Datum: the pan axis, on top of the head's floor; x sideways, y rearward, z up (mm).
- It carries the tilt shaft of a robot's two cameras.
- Shaft: 12 diameter, along x at y 0, z 38, in two flanged F6801 bearings (21 outside, flange 23 × 1.1). Camera hubs start at x ±18.3, with 0.7 spring washers before them.
- A worm wheel on the shaft: 33.7 across, reaching from x −4 to 10.
- Below: a spindle with an 18 bore and a 22 spigot 2 high; four M3 screws at x ±13.5, y ±11.
- Leads come up the spindle and leave rearward through a plastic elbow, glued into this part under the wheel: 20.6 wide, y −10 to 12, z 8 to 20, with a 17.6 spigot 5 long below.
- Behind, at y 22: a drive plate on two M3 screws, x ±13.5, z 33. The worm's 56 N thrust acts on it along y, at z 60.
- A 3 mm stop pin on the +x side, 16 below the shaft.
- Room: x ±19, y from −18, z up to 54. Behind y 16 the worm's housing hangs lower: it is round about x 0, z 60, 20 across, and 39 across from y 19 to 22.
- 100 a year.

Both bearings must be in line and square to the spindle, so I mill the fork from one piece of 6061 and bore both seats in one set-up.

It is 33 mm wide, with a 21 mm gap for the wheel. That leaves two 6 mm cheeks. With the 1.1 mm bearing flanges outside, it fills the space between the spring washers exactly. The cheeks end in a 15 mm radius round the shaft, with 4.5 mm of metal round each 20.98 mm press seat.

The base is 8 mm thick. A 22 mm recess centres it on the spindle, and an 18 mm hole lets leads through. The four lower threads lie under the cheeks, so they can be 7 mm deep.

The back stays straight up to z 38, to support the drive plate above its screws. When the thrust pushes forward, the plate pivots there: 56 × (60 − 38) / 5 = 246 N, or 123 N a screw, which M3 holds.

The model, in FreeCAD:

```python
"""Tilt housing. A fork for the two F6801 bearings, with the worm wheel between its cheeks.
Here z = 0 is the underside of the head's floor, 2 mm below the brief's datum."""

import math
import FreeCAD as App
import Part
from FreeCAD import Vector

PITCH = {2: 0.4, 2.5: 0.45, 3: 0.5, 4: 0.7, 5: 0.8, 6: 1.0}  # ISO metric coarse
BREAK = 0.3
SPINDLE_BORE = 18
SPINDLE_PILOT = (22, 4)
PILOT_DEPTH = 2.5
EYE_Z = 40
FLOOR_T = 2
STOP_R = 16
STOP_SEAT = 2.98
HOUSING_W, HOUSING_GAP, HOUSING_Y, HOUSING_BASE, HOUSING_HEEL, HOUSING_HOLES, HOUSING_TAP = 33, 21, (-15, 22), 8, 40, (13.5, 11), 7
TILT_SEAT = 20.98
MOTOR_PLATE_SCREW_Z = 35


def sin(a):
    return math.sin(math.radians(a))


def cos(a):
    return math.cos(math.radians(a))


DOWN = Vector(0, 0, -1)
REAR = Vector(0, 1, 0)
LEFT = Vector(1, 0, 0)
BOTH = (1, -1)


def facing(way, *points):
    """Places on a face, each with its direction pointing out of the work."""
    return [(Vector(*p), way) for p in points]


def four(x, y, z=0):
    return [(a * x, b * y, z) for a in BOTH for b in BOTH]


def raised(places, height):
    return [(p + way * height, way) for p, way in places]


HOUSING_FEET = facing(DOWN, *four(*HOUSING_HOLES, FLOOR_T))
HOUSING_BACK = facing(REAR, *[(s * HOUSING_HOLES[0], HOUSING_Y[1], MOTOR_PLATE_SCREW_Z) for s in BOTH])
TILT_STOP_HOLE = facing(LEFT, (HOUSING_W / 2, 0, EYE_Z - STOP_R))


def bore(part, places, d, depth):
    for p, way in places:
        part = part.cut(Part.makeCylinder(d / 2, depth, p, way * -1))
    return part


def pierce(part, places, d, depth):
    """A hole that also starts clear of the face."""
    return bore(part, raised(places, 1), d, depth + 2)


def tap(part, places, d, depth):
    """A blind thread, and its drill three pitches deeper."""
    part = bore(part, places, d, depth)
    return bore(part, places, d - PITCH[d], depth + 3 * PITCH[d])


def lead_in(part, places, d):
    for p, way in places:
        part = part.cut(Part.makeCone(d / 2 + BREAK, d / 2 - BREAK, 2 * BREAK, p, way * -1))
    return part


def housing_side():
    x = -HOUSING_W / 2
    r = -HOUSING_Y[0]
    start = Vector(x, HOUSING_Y[0], EYE_Z)
    end = Vector(x, r * cos(45), EYE_Z + r * sin(45))
    middle = Vector(x, r * cos(112.5), EYE_Z + r * sin(112.5))
    lines = Part.makePolygon([
        start,
        Vector(x, HOUSING_Y[0], FLOOR_T),
        Vector(x, HOUSING_Y[1], FLOOR_T),
        Vector(x, HOUSING_Y[1], HOUSING_HEEL),
        end,
    ])
    arc = Part.Arc(end, middle, start).toShape()
    return Part.Face(Part.Wire(lines.Edges + [arc]))


housing = housing_side().extrude(Vector(HOUSING_W, 0, 0))
housing = housing.cut(Part.makeBox(
    HOUSING_GAP, 3 * HOUSING_W, 2 * EYE_Z - FLOOR_T - HOUSING_BASE,
    Vector(-HOUSING_GAP / 2, -3 * HOUSING_W / 2, FLOOR_T + HOUSING_BASE)))
housing = pierce(housing, facing(LEFT, (HOUSING_W / 2, 0, EYE_Z)), TILT_SEAT, HOUSING_W)
housing = lead_in(housing, [(Vector(s * HOUSING_W / 2, 0, EYE_Z), LEFT * s) for s in BOTH], TILT_SEAT)
housing = pierce(housing, facing(DOWN, (0, 0, FLOOR_T)), SPINDLE_BORE, HOUSING_BASE)
housing = bore(housing, facing(DOWN, (0, 0, FLOOR_T)), SPINDLE_PILOT[0], PILOT_DEPTH)
housing = lead_in(housing, facing(DOWN, (0, 0, FLOOR_T)), SPINDLE_PILOT[0])
housing = tap(housing, HOUSING_FEET + HOUSING_BACK, 3, HOUSING_TAP)
housing = pierce(housing, TILT_STOP_HOLE, STOP_SEAT, (HOUSING_W - HOUSING_GAP) / 2)

result = housing
Part.show(result)
```
